Most suction pads of a glass lifter sit under its frame, but two have to hang beside a beam, each from a small bracket. The beam is a rectangular steel tube, 60 mm high, with 4 mm walls and outer corners rounded to 6 mm. The pad's centre lies 33 mm out from the tube's side. It is held by an M12 bolt and pressed against a spacer disc of 56 mm diameter, whose upper face is level with the tube's underside. A pad comes off the glass at a pull of 4.7 kN, so that is the most the bracket can see. Sideways it carries about 1.3 kN at the glass, 62 mm below the tube. It works outdoors, and the yearly need is 24.

At the limit the pad pulls with 4.7 kN on a lever of 33 mm, which is 155 N m at the tube. A plate 62 mm wide and 10 mm thick carries that at about 150 MPa, less than half the yield of S355. The sideways load on the pad stresses it less.

A plain square of 62 × 62 mm is enough. It is wider than the 56 mm spacer, and it reaches 29 mm past the bolt, so the whole disc bears on it. Its underside lies level with the tube's, as the pad's height requires, and the edge is welded to the tube's side, above and below. Only its upper 4 mm meet the flat of the tube; the rounded corner leaves a groove under them, which the lower weld fills. That weld must stay within 5 mm of the tube's side, where the spacer begins.

The laser cuts the outline and the 13.5 mm hole in one go, and nothing is left to machine. The hole lies where the bending from the pull has died away. The sideways load still bends the lug there, with at most 1.3 kN × 67 mm = 87 N m; on the 48.5 mm of width left beside the hole that is about 110 MPa, less than at the tube, so the hole does not weaken the lug.

The part in build123d (millimetres):

```python
"""Pad lug."""

from functools import cache
from build123d import *

CLEAR = {3: 3.4, 4: 4.5, 5: 5.5, 6: 6.6, 8: 9, 10: 11, 12: 13.5, 16: 17.5}
BEAM_TUBE = (40, 4)
BEAM_SLOT = 25
BEAM_V = 158
FLAT_T = 10
PAD_LUG = 62
LUG_PAD_V = 296
BEAM_OUT = BEAM_V + 2 * BEAM_TUBE[0] + BEAM_SLOT


def holes(points, d, plane=Plane.XY):
    with Locations(plane), Locations(*points):
        Cylinder(d / 2, 2000, mode=Mode.SUBTRACT)


@cache
def make_pad_lug():
    with BuildPart() as lug:
        Box(PAD_LUG, PAD_LUG, FLAT_T, align=(Align.CENTER, Align.MIN, Align.MIN))
        holes([(0, LUG_PAD_V - BEAM_OUT)], CLEAR[12])
    return lug.part


result = make_pad_lug()
```
